- Removable key of a robot mower: with it out, the drives get no power. 60,000 a year.
- It works by a magnet, 4 mm across and 3 mm long, whose lower face must lie 18.7 mm below the key's seat.
- Seat: a pocket in the deck, 24.1 × 18.1 mm at its floor, which is the datum. From 0.5 mm ahead of its middle a round socket goes down, 5.6 mm at the mouth and 5.3 mm at its open end, 16.2 mm down.
- The stop button beside it stands 11.5 mm above the seat; the key must not stand higher. Its front side is free for fingers.
- It must stay in over bumps and come out with two wet fingers. Sun, rain, hosing.

Nothing here is loaded beyond a finger's pull, so one ASA moulding does it, with the magnet glued on its end.

The head is 23 × 17 × 10.5 mm: over half a millimetre free to left and right in the pocket, and 1 mm lower than the button. There is no room to grip it from the sides, so a finger pocket, 17 mm wide and 5.6 mm high in front, runs right through to the back. A slide in the mould forms it, and its draft leaves 16.5 × 5.1 mm at the back. The key also fits its seat turned round: a pocket closed at the back would then face the stop button, and no finger would get in. This one is open in front either way round.

A stem of 4.4 mm at its tip reaches down 12.7 mm, then a 3 mm neck 2 mm long. A collar, 4 mm across and 1 mm thick, closes this off as a groove for a 3 × 1.5 mm O-ring. Two jaws in the mould form the groove, and the ring is stretched over the collar. The magnet is glued under the collar, with its lower face at the depth it needs (12.7 + 2 + 1 + 3 = 18.7 mm). The socket squeezes the ring by about a fifth: that is the friction that holds the key, and there is no plastic catch to wear or snap.

The collar is there for the magnet's sake. Without it, only the glue on the 3 mm neck would hold the magnet against the ring's drag at every pull. With it, the moulding takes the drag, and the glue, now on the collar's full 4 mm, carries only the magnet. Glue is still all that holds the magnet, though: if it lets go, the magnet can stay behind in the socket, and the drives keep their power with the key out.

The part in CadQuery (millimetres):

```python
"""Security key. The magnet on its stem frees the drives; the O-ring above the magnet holds it in the deck."""

import math
import cadquery as cq

DRAFT = 0.75
LEAST_DRAFT = 0.55
LOCK = (23, 17, 10.5)  # security key: width, depth, height
LOCK_STEM, LOCK_NECK, LOCK_RING = (4.4, 12.7), 2, (3, 1.5)  # diameter and length; length of the O-ring's seat; O-ring
LOCK_COLLAR = (4, 1)  # diameter and thickness; it keeps the O-ring's drag off the magnet


def tan(degrees):
    return math.tan(math.radians(degrees))


def key_pocket():
    """Runs right through the head, so that it is open in front either way round."""
    return (
        cq.Workplane("ZX", origin=(0, -LOCK[1] / 2 - 1, 4.8))
        .rect(5.6, LOCK[0] - 6)
        .extrude(LOCK[1] + 2, taper=DRAFT)
        .edges("not (<Y or >Y)")
        .fillet(1)
    )


def key_stem():
    (d, length), (collar, thick) = LOCK_STEM, LOCK_COLLAR
    neck_end = -length - LOCK_NECK
    return (
        cq.Workplane("XZ")
        .polyline([
            (0, 0),
            (d / 2 + length * tan(LEAST_DRAFT), 0),
            (d / 2, -length),
            (LOCK_RING[0] / 2, -length),
            (LOCK_RING[0] / 2, neck_end),
            (collar / 2, neck_end),
            (collar / 2, neck_end - thick),
            (0, neck_end - thick),
        ])
        .close()
        .revolve(360, (0, 0), (0, 1))
    )


key = (
    cq.Workplane("XY")
    .placeSketch(cq.Sketch().rect(LOCK[0], LOCK[1]).vertices().fillet(2))
    .extrude(LOCK[2], taper=2)
    .faces(">Z")
    .edges()
    .chamfer(1.5)
    .cut(key_pocket())
    .union(key_stem())
)

result = key
```
